Design a window cleaning robot's base tray, lower half of its 3 kPa vacuum chamber. Datum: robot's middle, X along, Y across, Z from glass.

- Wet wiping discs: axes X ±75, 136 across, backs at Z 17. Air enters through them. Pads hide 300 x 150.
- Disc seals: foot glued under the floor round those axes, 97 bore, 103 outside, 0.9 thick; lips spread to 111 on the discs' backs.
- Gear drives: 20 spigots on those axes, screws at Z 31. Lower end: (-93, 18), (-83, -24.5), (-26.5, -15), 6.2 pegs at (-53.14, -9.42), (-35.55, 5); upper end turned half round.
- Chamber lid: screw faces Z 39, foam 1.5 under it. Lower end: (-26.5, 46), (-78.5, 47), (-116.5, -20), (-55, -46); upper likewise.
- Motor seals: 32.4 round seats, axes Z 38, at X -52, within Y 52 to 56, and opposite.
- Cover: rim Z 35, screw faces Z 50 at (0, 53.2) and (±113.3, ±45.6).
- Status light (0, 59.8): pane 27 x 9.2, board Z 27, its screws (±17, 59.8) and (46, 59.8).
- Safety rope, 3.5 thick, knot 11 long: 750 N toward -X at Z 33.

50,000 a year.

One ABS moulding can hold the floor, chamber wall and all screw bosses in line, and the volume carries its tool. The tray is 285 x 135 mm, inside the pads' outline lengthwise. Its floor lies at Z 19 to 21, 2 mm clear of the discs, with arc-shaped air ports round each drive.

The chamber wall stops at Z 38, so the lid's foam is squeezed from 1.5 to 1 mm while the lid itself lands on its bosses.

The rope decides the lower end. Its knot bears on a bulkhead 31 wide and 3.4 thick. Four struts lead to the rim and four ties to the chamber wall. The ties are 16 high and about 2.3 thick, 150 mm² in all, so 750 N means 5 MPa on average; bending comes on top and needs a pull test. The rope lies in a notch that is open toward the cover, so the mould needs no slide there. The notch flares at the rim to spare the rope.

CAD program (FreeCAD, mm):

```python
"""Chassis."""

import math
import FreeCAD as App
import Part
from FreeCAD import Vector

DISC_X = 75                      # each disc's axis from the middle
BODY_W = 135
BODY_L = 2 * DISC_X + BODY_W
WALL = 2
DRAFT = 0.6                      # bosses, ribs and cored holes
ROOT_R, WALL_R = 0.6, WALL / 2   # inside corners of mouldings: at ribs, bosses and thin walls, and between full walls
SHUT_OFF = 3                     # edges of openings in which the mould's halves shut on each other
SKIN_DRAFT = 1.5                 # walls that show
BIG_PILOT = 2.3
BIG_CLEAR = 3.2
BIG_BOSS = 6
SMALL_PILOT = 1.75
SMALL_BOSS = 4.6
SEAL_R0 = 48.5
SEAL_T = 0.9
FLOOR_Z, RIM_Z, RIM_WALL, EDGE_R = 19, 35, 2.2, 2.5                      # heights and wall
DECK_Z = FLOOR_Z + WALL
LIP_W, LIP_H = 1, 1.8
PORT_R, PORT_W, PORT_ARCS = 29, 10, [(72, 42), (156, 75), (273, 10)]     # start and sweep
LIGHT_Y = 59.8
WINDOW_L = 27
WINDOW_W = 9.2
WINDOW_SINK = 1
BAR_W = 4
LIGHT_SLOT_L = 24
SEAM_X, SEAM_W, SEAM_DEPTH, SEAM_FROM = 17, 0.8, 0.5, 42
TOWER_Z, TOWER_D, TOWER_BORE = 50, 8.4, 6
TOWER_R, TOWER_ANGLE, WAIST_TOWER = 59.5, 50, (0, 53.2)
END_TOWERS = [(sx * (DISC_X + TOWER_R * math.cos(math.radians(TOWER_ANGLE))), sy * TOWER_R * math.sin(math.radians(TOWER_ANGLE)))
              for sx in (-1, 1) for sy in (-1, 1)]
TOWERS = [WAIST_TOWER, *END_TOWERS]
ROPE_D, ROPE_SLOT, KNOT_L = 3.5, 4, 11
ROPE_Z = RIM_Z - ROPE_D / 2      # the cover shuts its slot
BULKHEAD_X, BULKHEAD_W, BULKHEAD_T, BULKHEAD_TOP = -134, 31, 3.4, 40
TIE_T, TIE_Y, TIE_TOP, ROPE_FLARE = 2.5, 8, 37, 1.2
BRACE_Y, BRACE_ANGLE = 12.5, 37                                           # on the bulkhead and round the chamber
MODULE = 0.7
PINION_TEETH = 17
WHEEL_TEETH = 35
MIDDLE_TEETH = 48
OUTPUT_TEETH = 51
WORM_D = 8.4
MOTOR_X = 23
AXLE_Z = 38
WHEEL_AT = (MOTOR_X + (WORM_D + MODULE * WHEEL_TEETH) / 2, 5)
OUTPUT_CENTRES = MODULE * (OUTPUT_TEETH + PINION_TEETH) / 2
MIDDLE_CENTRES = MODULE * (MIDDLE_TEETH + PINION_TEETH) / 2
WHEEL_REACH = math.hypot(*WHEEL_AT)
MIDDLE_ANGLE = math.atan2(WHEEL_AT[1], WHEEL_AT[0]) - math.acos(
    (OUTPUT_CENTRES ** 2 + WHEEL_REACH ** 2 - MIDDLE_CENTRES ** 2) / (2 * OUTPUT_CENTRES * WHEEL_REACH))
MIDDLE_AT = (OUTPUT_CENTRES * math.cos(MIDDLE_ANGLE), OUTPUT_CENTRES * math.sin(MIDDLE_ANGLE))
PIN_BOSS = 6.2
CASE_SPLIT = 33
CASE_PILOT = 20
CASE_SCREWS = [(-18, 18), (-8, -24.5), (48.5, -15)]
CHAMBER_R, SADDLE_R, BAY_Y, FLANGE_W = 38, 16.2, 52, 4
LID_Z = 39
LID_SCREWS = [(48.5, 46), (-3.5, 47), (-41.5, -20), (20, -46)]            # in an end's frame
LIGHT_BOARD_Z = 27
LIGHT_SCREWS = [(-17, LIGHT_Y), (17, LIGHT_Y), (46, LIGHT_Y)]
ORIGIN = [(0, 0)]
ENDS = [App.Placement(Vector(-DISC_X, 0, 0), App.Rotation()),
        App.Placement(Vector(DISC_X, 0, 0), App.Rotation(Vector(0, 0, 1), 180))]


def tan(degrees):
    return math.tan(math.radians(degrees))


def polar(r, degrees):
    return r * math.cos(math.radians(degrees)), r * math.sin(math.radians(degrees))


def both_ends(places):
    """Places given in an end's frame, at both ends of the robot."""
    return [(side * (x - DISC_X), side * y) for side in (1, -1) for x, y in places]


def posts(places, root, tip, d, draft=DRAFT):
    """Drafted bosses or cored bores from height root to height tip, d across at the tip."""
    height = abs(tip - root)
    return [Part.makeCone(d / 2 + height * tan(draft), d / 2, height, Vector(x, y, root), Vector(0, 0, 1 if tip > root else -1))
            for x, y in places]


def holes(places, z0, z1, d):
    return [Part.makeCylinder(d / 2, z1 - z0, Vector(x, y, z0)) for x, y in places]


def lead_ins(places, z, d, into, size=0.3):
    """Chamfers the mouths of holes that run from height z upward (into = 1) or downward (-1)."""
    return [Part.makeCone(d / 2 + size, d / 2 - size, 2 * size, Vector(x, y, z), Vector(0, 0, into)) for x, y in places]


def pilots(part, places, mouth, floor, d):
    """Drafted holes for thread-forming screws, d across at the mouth."""
    part = part.cut(posts(places, mouth, floor, d - 2 * abs(floor - mouth) * tan(DRAFT)))
    return part.cut(lead_ins(places, mouth, d, 1 if floor > mouth else -1))


def bar(a, b, z, width, inset=0):
    """The outline of a straight strip between two points, drawn in by inset."""
    a, b = Vector(a[0], a[1], z), Vector(b[0], b[1], z)
    along = (b - a).normalize()
    aside = Vector(-along.y, along.x, 0) * (width / 2 - inset)
    a, b = a + along * inset, b - along * inset
    return Part.makePolygon([a - aside, b - aside, b + aside, a + aside, a - aside])


def ribs(lines, root, tip, width):
    """Drafted ribs from height root to height tip, width thick at the root."""
    inset = (tip - root) * tan(DRAFT)
    return [Part.makeLoft([bar(a, b, root, width), bar(a, b, tip, width, inset)], True, True) for a, b in lines]


def corners_from(part, z):
    """The inside corners of what stands on the floor at height z, and those that rise from there."""
    sides = {}
    for face in part.Faces:
        for edge in face.Edges:
            if edge.Degenerated or not z - 0.01 < min(v.Z for v in edge.Vertexes) < z + WALL_R + 0.01:
                continue
            middle = (edge.FirstParameter + edge.LastParameter) / 2
            u, v = face.Surface.parameter(edge.valueAt(middle))
            along = edge.tangentAt(middle) * (-1 if edge.Orientation == "Reversed" else 1)
            sides.setdefault(edge.hashCode(), []).append((edge, face.normalAt(u, v), along))
    return [both[0][0] for both in sides.values()
            if len(both) > 1 and both[0][1].cross(both[0][2]).dot(both[1][1]) > 0.3]


def bosses(places, floor, top, d):
    """Drafted bosses with rounded roots, d across at the top."""
    root = d / 2 + (top - floor) * tan(DRAFT)
    outline = profile([(0, floor - 0.2), (root + 2 * ROOT_R, floor - 0.2), (root + 2 * ROOT_R, floor), (root, floor, ROOT_R), (d / 2, top), (0, top)])
    boss = Part.Face(outline).revolve(Vector(0, 0, 0), Vector(0, 0, 1), 360)
    return [boss.translated(Vector(x, y, 0)) for x, y in places]


def profile(points, x=None):
    """A closed outline in the XZ plane, or parallel to YZ at a given x; a third number rounds that corner."""
    corners = [Vector(p[0], 0, p[1]) if x is None else Vector(x, p[0], p[1]) for p in points]
    path = []
    for i, corner in enumerate(corners):
        if len(points[i]) < 3:
            path.append((corner, None, corner))
            continue
        radius = points[i][2]
        back = (corners[i - 1] - corner).normalize()
        ahead = (corners[(i + 1) % len(corners)] - corner).normalize()
        half = back.getAngle(ahead) / 2
        reach = radius / math.tan(half)
        middle = corner + (back + ahead).normalize() * (radius / math.sin(half) - radius)
        path.append((corner + back * reach, middle, corner + ahead * reach))
    edges = []
    for (start, middle, end), following in zip(path, path[1:] + path[:1]):
        if middle is not None:
            edges.append(Part.Arc(start, middle, end).toShape())
        edges.append(Part.LineSegment(end, following[0]).toShape())
    return Part.Wire(edges)


def slot(length, width, z, y=0):
    """The outline of a round-ended slot along x, length and width overall."""
    x, r = (length - width) / 2, width / 2
    a, b, c, d = Vector(-x, y - r, z), Vector(x, y - r, z), Vector(x, y + r, z), Vector(-x, y + r, z)
    return Part.Wire([Part.LineSegment(a, b).toShape(), Part.Arc(b, Vector(x + r, y, z), c).toShape(),
                      Part.LineSegment(c, d).toShape(), Part.Arc(d, Vector(-x - r, y, z), a).toShape()])


def stadium(z, inset=0):
    return slot(BODY_L - 2 * inset, BODY_W - 2 * inset, z)


def chamber_outline(z, grow):
    """The chamber's inside, with a bay for each drive motor, grown outward."""
    flank, end, neck = CHAMBER_R + grow, BAY_Y + grow, 6 - grow
    near, far = MOTOR_X - DISC_X + SADDLE_R + grow, MOTOR_X - DISC_X - SADDLE_R - grow
    slant = neck * math.sqrt(0.5)
    points = [(DISC_X, flank), (near + neck, flank), (near, flank + neck), (near, end), (far, end),
              (far, flank + neck), (far - neck, flank), (-DISC_X, flank), (-DISC_X, -flank)]
    middles = {1: (near + neck - slant, flank + neck - slant), 5: (far - neck + slant, flank + neck - slant), 7: (-DISC_X - flank, 0)}
    edges = []
    for side in (1, -1):
        corners = [Vector(side * x, side * y, z) for x, y in points]
        for i in range(len(corners) - 1):
            if i in middles:
                middle = Vector(side * middles[i][0], side * middles[i][1], z)
                edges.append(Part.Arc(corners[i], middle, corners[i + 1]).toShape())
            else:
                edges.append(Part.LineSegment(corners[i], corners[i + 1]).toShape())
    return Part.Wire(edges)


def rope_slot(x, flare=0):
    half, low, top = ROPE_SLOT / 2 + flare, ROPE_Z - ROPE_SLOT / 2 - flare, BULKHEAD_TOP + 1
    mouth = half + ((top - low) * tan(2 * SHUT_OFF) if flare else 0.2)          # the flare's slant halves its lean
    return profile([(-half, low, half - 0.2), (half, low, half - 0.2), (mouth, top), (-mouth, top)], x)


def rope_notch():
    """An open slot through bulkhead and rim in which the rope lies; it flares where the rope leaves."""
    rim = -BODY_L / 2
    flared = Part.makeLoft([rope_slot(rim + inward, flare) for inward, flare in ((-1, 2 * ROPE_FLARE), (0.5, ROPE_FLARE / 3), (1.6, 0))], True, True)
    straight = Part.Face(rope_slot(rim + 1.6)).extrude(Vector(BULKHEAD_X + BULKHEAD_T - rim - 1.6, 0, 0))
    return flared.fuse(straight)


def port(start, sweep_angle):
    """An air port in an end's frame: a round-ended slot along an arc."""
    end, middle = start + sweep_angle, start + sweep_angle / 2
    inner, outer = PORT_R - PORT_W / 2, PORT_R + PORT_W / 2
    cap, lean = math.hypot(PORT_R, PORT_W / 2), math.degrees(math.atan2(PORT_W / 2, PORT_R))
    points = [Vector(*polar(r, a), FLOOR_Z) for r, a in (
        (outer, start), (outer, middle), (outer, end), (cap, end + lean),
        (inner, end), (inner, middle), (inner, start), (cap, start - lean), (outer, start))]
    outline = Part.Wire([Part.Arc(*points[i:i + 3]).toShape() for i in (0, 2, 4, 6)])
    return Part.Face(outline).extrude(Vector(0, 0, WALL))


# tray, with a lip for the cover
chassis = Part.makeLoft([stadium(RIM_Z), stadium(FLOOR_Z, (RIM_Z - FLOOR_Z) * tan(SKIN_DRAFT))], True, True)
chassis = chassis.makeFillet(EDGE_R, [e for e in chassis.Edges if e.CenterOfMass.z < FLOOR_Z + 0.01])
chassis = chassis.fuse(Part.Face(stadium(RIM_Z, RIM_WALL - LIP_W)).extrude(Vector(0, 0, LIP_H)))
chassis = chassis.cut(Part.makeLoft([stadium(RIM_Z + LIP_H, RIM_WALL),
                                     stadium(DECK_Z, RIM_WALL + (RIM_Z + LIP_H - DECK_Z) * tan(SKIN_DRAFT))], True, True))
chassis = chassis.makeFillet(1, [e for e in chassis.Edges if abs(e.CenterOfMass.z - DECK_Z) < 0.01])

# chamber wall
lean = (AXLE_Z - DECK_Z) * tan(DRAFT)
chassis = chassis.fuse(Part.makeLoft([chamber_outline(DECK_Z, 3), chamber_outline(AXLE_Z, 3 - lean)], True, True))

# ribs that tie the chamber to the rim and the towers
outer = BODY_W / 2 - RIM_WALL + 0.5
ties = [(polar(CHAMBER_R + 2, a), polar(outer, a)) for a in (180 - TOWER_ANGLE, 180 + TOWER_ANGLE)] + [((42, -CHAMBER_R - 2), (42, -outer))]
chassis = chassis.multiFuse(ribs(list(zip(both_ends([a for a, _ in ties]), both_ends([b for _, b in ties]))), DECK_Z - 0.2, DECK_Z + 4, 1.2))

# pocket of the rope's knot: the bulkhead takes 750 N, and hands it to the rim by four struts and to the chamber's wall by four ties
rim_x, wall_x, strut_y = 1.5 - BODY_L / 2, -DISC_X - CHAMBER_R, (ROPE_SLOT + TIE_T) / 2 + 0.2
chassis = chassis.multiFuse(ribs([((BULKHEAD_X, -BULKHEAD_W / 2), (BULKHEAD_X, BULKHEAD_W / 2))], DECK_Z - 0.2, BULKHEAD_TOP, BULKHEAD_T))
for side in (-1, 1):
    brace_x, brace_y = polar(CHAMBER_R + 1, 180 - side * BRACE_ANGLE)
    brace = (brace_x - DISC_X, brace_y)
    chassis = chassis.multiFuse(ribs([((rim_x, side * y), (BULKHEAD_X, side * y)) for y in (strut_y, TIE_Y)], DECK_Z - 0.2, RIM_Z - 0.5, TIE_T - 0.2))
    chassis = chassis.multiFuse(ribs([((BULKHEAD_X, side * TIE_Y), (wall_x, side * TIE_Y)), ((BULKHEAD_X, side * BRACE_Y), brace)],
                                     DECK_Z - 0.2, TIE_TOP, TIE_T))
behind = BULKHEAD_X + BULKHEAD_T / 2 + KNOT_L + 0.75
chassis = chassis.multiFuse(ribs([((behind, -TIE_Y), (behind, TIE_Y))], DECK_Z - 0.2, RIM_Z, 1.5))
chassis = chassis.makeFillet(ROOT_R, corners_from(chassis, DECK_Z))
chassis = chassis.multiFuse(ribs([((rim_x + 1.2, y), (BULKHEAD_X, y)) for y in (-strut_y, strut_y)], RIM_Z - 0.6, BULKHEAD_TOP - 0.5, TIE_T - 0.6))
chassis = chassis.cut(rope_notch())

# the chamber, with a rib across it
chassis = chassis.cut(Part.makeLoft([chamber_outline(AXLE_Z, 1.3), chamber_outline(DECK_Z, 1.3 - lean)], True, True))
chassis = chassis.makeFillet(WALL_R, corners_from(chassis, DECK_Z))
chassis = chassis.multiFuse(ribs([((0, -CHAMBER_R - 2), (0, CHAMBER_R + 2))], DECK_Z - 0.2, DECK_Z + 4, 1.2))
chassis = chassis.makeFillet(ROOT_R, corners_from(chassis, DECK_Z))

# a saddle for each drive motor
for side in (1, -1):
    chassis = chassis.cut(Part.makeCylinder(SADDLE_R, FLANGE_W, Vector(side * (MOTOR_X - DISC_X), side * BAY_Y, AXLE_Z), Vector(0, side, 0)))

# air ports and seats of the gear cases
chassis = chassis.cut([port(start, sweep_angle).transformed(end.toMatrix()) for end in ENDS for start, sweep_angle in PORT_ARCS])
chassis = chassis.cut(holes(both_ends(ORIGIN), FLOOR_Z, DECK_Z, CASE_PILOT + 0.2))
chassis = chassis.cut(lead_ins(both_ends(ORIGIN), DECK_Z, CASE_PILOT + 0.2, -1, 0.4))
chassis = chassis.cut(holes(both_ends([MIDDLE_AT, WHEEL_AT]), FLOOR_Z, DECK_Z, PIN_BOSS + 0.3))

# ridges that centre the disc seals and back them against the outside air
for x, y in both_ends(ORIGIN):
    foot = Vector(x, y, FLOOR_Z - SEAL_T)
    chassis = chassis.fuse(Part.makeCylinder(SEAL_R0 - 0.1, SEAL_T, foot).cut(Part.makeCylinder(SEAL_R0 - 1.3, SEAL_T, foot)))

# bosses of gear cases, chamber lid and light board
for places, top, d, pilot in ((both_ends(CASE_SCREWS), CASE_SPLIT - WALL, BIG_BOSS, BIG_PILOT), (both_ends(LID_SCREWS), LID_Z, BIG_BOSS, BIG_PILOT),
                              (LIGHT_SCREWS, LIGHT_BOARD_Z, SMALL_BOSS, SMALL_PILOT)):
    chassis = chassis.multiFuse(bosses(places, DECK_Z, top, d))
    chassis = pilots(chassis, places, top, DECK_Z, pilot)

# towers for the cover's screws
chassis = chassis.multiFuse(bosses(TOWERS, DECK_Z, TOWER_Z, TOWER_D))
webs = [(polar(TOWER_R, a), polar(outer + 0.2, a)) for a in (180 - TOWER_ANGLE, 180 + TOWER_ANGLE)]
chassis = chassis.multiFuse(ribs(list(zip(both_ends([a for a, _ in webs]), both_ends([b for _, b in webs]))), DECK_Z + 1, RIM_Z - 1, 1.5))
chassis = chassis.cut(posts(TOWERS, FLOOR_Z, TOWER_Z - WALL, TOWER_BORE))
chassis = chassis.cut(holes(TOWERS, TOWER_Z - WALL, TOWER_Z, BIG_CLEAR))

# window of the status light, and the seam beside it
window = Part.makeBox(WINDOW_L + 0.3, WINDOW_W + 0.3, WINDOW_SINK, Vector(-(WINDOW_L + 0.3) / 2, LIGHT_Y - (WINDOW_W + 0.3) / 2, FLOOR_Z))
window = window.makeFillet(1.1, [e for e in window.Edges if abs(e.CenterOfMass.z - FLOOR_Z - WINDOW_SINK / 2) < 0.01])
chassis = chassis.cut(window)
chassis = chassis.cut(Part.Face(slot(LIGHT_SLOT_L, BAR_W + 0.1, FLOOR_Z, LIGHT_Y)).extrude(Vector(0, 0, WALL + ROOT_R)))
side = BODY_W / 2 - SEAM_DEPTH
seam = [(SEAM_FROM, FLOOR_Z - 1), (BODY_W, FLOOR_Z - 1), (BODY_W, RIM_Z), (side, RIM_Z),
        (side - (RIM_Z - FLOOR_Z) * tan(SKIN_DRAFT), FLOOR_Z + SEAM_DEPTH, EDGE_R - SEAM_DEPTH), (SEAM_FROM, FLOOR_Z + SEAM_DEPTH)]
chassis = chassis.cut(Part.Face(profile(seam, SEAM_X - SEAM_W / 2)).extrude(Vector(SEAM_W, 0, 0)))

result = chassis.removeSplitter()
Part.show(result)
```
